- Turns the hollow shaft that rolls a robot's gripper. Positions run along the shaft from the rear face of its ball bearing's inner ring.
- Shaft: 24.97 mm, to slide into a 25 mm bore, with a 3 × 10 mm key centred at 6 mm. A retaining ring sits with its face at 12 mm.
- The bearing's inner ring is 33.8 mm across; only that ring may be touched.
- The bearing's housing ends at 3 mm and has a 39 mm bore there.
- Pinion: module 1, 40 teeth, 20 degree pressure angle, centres 43 mm, its teeth from 4 to 12 mm.
- Side walls stand 25 mm from the axis.
- Torque: 5 N m rated, 7.5 N m at peak, in both directions, at 10 rpm.
- 40 a year.

Centres of 43 mm with a 40-tooth pinion call for 46 teeth. The tips then reach 24 mm from the axis, 1 mm inside the walls.

The gear has to fill the 12 mm between bearing and retaining ring, but its teeth must stay clear of the housing. So 8 mm of it is toothed and the last 4 mm is a plain hub, 33 mm across. The hub enters the housing's bore, touches only the inner ring and keeps the teeth 1 mm off the housing.

At 7.5 N m the tooth force is 326 N, or about 100 MPa at the root of an 8 mm wide tooth, which is easy for 42CrMo4. The key bears about 71 MPa. The blank is turned, the teeth are hobbed 0.08 mm thin for backlash, and the keyway is broached right through. A sliding keyway 3.06 mm wide would leave the key 0.06 mm of play to knock in each time the torque reverses. So the keyway is modelled at 3 mm and broached to 3 P9 (2.969 to 2.994 mm), and the gear takes a light press to go over its key. Blackening and a little grease keep off rust.

CAD program (build123d, mm):

```python
"""Roll gear. z runs along the shaft toward the bearing, whose inner ring has its rear face at z = 165; a position in the brief is 165 - z."""

import math
from typing import NamedTuple
from build123d import *

DOWN = (0, 0, -1)
UP = (0, 0, 1)
ON_BASE = (Align.CENTER, Align.CENTER, Align.MIN)
UNDER_TOP = (Align.CENTER, Align.CENTER, Align.MAX)
LEAD_IN = 0.5  # chamfer on seats, spigots and shaft ends
SLIP, PRESS = 0.03, 0.02  # play of a keyed hub or a pilot; grip of a bearing or a locating dowel
KEYS = {2: (2, 1.2, 1.0), 3: (3, 1.8, 1.4), 4: (4, 2.5, 1.8), 5: (5, 3, 2.3), 6: (6, 3.5, 2.8), 8: (7, 4, 3.3)}  # DIN 6885, by width: height, depth in the shaft, depth in the hub
PRESSURE_ANGLE = 20


class Bearing(NamedTuple):
    bore: float
    outside: float
    width: float

    @property
    def seat(self):
        """N7, for a housing of aluminium."""
        return self.outside - PRESS

    @property
    def light_seat(self):
        """K7, for a small thin ring, whose play a tighter seat would take up."""
        return self.outside - PRESS / 2

    @property
    def journal(self):
        """k5, for a ground shaft."""
        return round(self.bore + PRESS / 2, 3)


def facing(way, *points):
    """Places at these points with z along way."""
    return [Location(Plane(point, z_dir=way)) for point in points]


def block(x, y, z, mode=Mode.ADD):
    """A box between pairs of coordinates."""
    with Locations(tuple(sum(span) / 2 for span in (x, y, z))):
        Box(*[abs(span[1] - span[0]) for span in (x, y, z)], mode=mode)


def disc(diameter, z0, z1, mode=Mode.ADD):
    with Locations((0, 0, z0)):
        Cylinder(diameter / 2, z1 - z0, align=ON_BASE, mode=mode)


def drill(places, diameter, depth, start=0):
    with Locations(*[place * Pos(0, 0, -start) for place in places]):
        Cylinder(diameter / 2, depth - start, align=UNDER_TOP, mode=Mode.SUBTRACT)


def seat(places, diameter, depth):
    """A bore with a lead-in at its mouth."""
    drill(places, diameter, depth)
    with Locations(*places):
        Cone(diameter / 2, diameter / 2 + LEAD_IN, LEAD_IN, align=UNDER_TOP, mode=Mode.SUBTRACT)


def keyway(bore, width, z0, z1, play=SLIP, sides=(1,)):
    """A broached keyway on the +x side of a bore along z, or on both sides. Where the load reverses it is P9, without play."""
    for side in sides:
        block((0, side * (bore / 2 + KEYS[width][2])), (-width / 2 - play, width / 2 + play), (z0, z1), Mode.SUBTRACT)


def toothed(teeth, flanks):
    """A gear's face from the two flanks of the tooth on +x, given from root to tip as (radius, first angle, second angle)."""
    polar = lambda r, angle: Vector(r * math.cos(angle), r * math.sin(angle))
    edges = []
    for k in range(teeth):
        turn = math.tau * k / teeth
        rise, fall = [polar(r, turn + first) for r, first, _ in flanks], [polar(r, turn + second) for r, _, second in flanks[::-1]]
        edges += [Edge.make_spline(rise), Edge.make_line(rise[-1], fall[0]), Edge.make_spline(fall), Edge.make_line(fall[-1], polar(flanks[0][0], turn + math.tau / teeth + flanks[0][1]))]
    return Face(Wire(edges))


def gear_outline(module, teeth, backlash):
    """An involute gear's face, with a tooth on +x."""
    pressure, pitch = math.radians(PRESSURE_ANGLE), module * teeth / 2
    base, root, tip = pitch * math.cos(pressure), pitch - 1.25 * module, pitch + module
    involute = lambda angle: math.tan(angle) - angle
    half = lambda r: math.pi / 2 / teeth - backlash / 2 / pitch + involute(pressure) - involute(math.acos(min(base / r, 1)))
    return toothed(teeth, [(r, -half(r), half(r)) for r in [root + (tip - root) * k / 5 for k in range(6)]])


SPUR_BACKLASH = 0.08
ROLL_BEARING, ROLL_SEATS = Bearing(30, 42, 7), (165, 187)  # z of the rear faces of the shaft's two bearings; the gear stands against the first
ROLL_TEETH, ROLL_GEAR_AT, ROLL_GEAR_BORE = (46, 40), (153, 161), 25  # module 1
ROLL_KEY = (3, 10)


def spur_gear(teeth, face, hub, hub_span, bore):
    """Module 1, with a tooth on +x and a plain hub beside it."""
    extrude(Pos(0, 0, face[0]) * gear_outline(1, teeth, SPUR_BACKLASH), amount=face[1] - face[0], dir=UP)
    disc(hub, *hub_span)
    low, top = min(face[0], hub_span[0]), max(face[1], hub_span[1])
    seat(facing(UP, (0, 0, top)) + facing(DOWN, (0, 0, low)), bore, top - low)


with BuildPart() as gear:
    spur_gear(ROLL_TEETH[0], ROLL_GEAR_AT, ROLL_BEARING.bore + 3, (ROLL_GEAR_AT[1], ROLL_SEATS[0]), ROLL_GEAR_BORE)
    keyway(ROLL_GEAR_BORE, ROLL_KEY[0], ROLL_GEAR_AT[0], ROLL_SEATS[0], play=0)  # 3 P9, drawn as nominal

result = gear.part
```
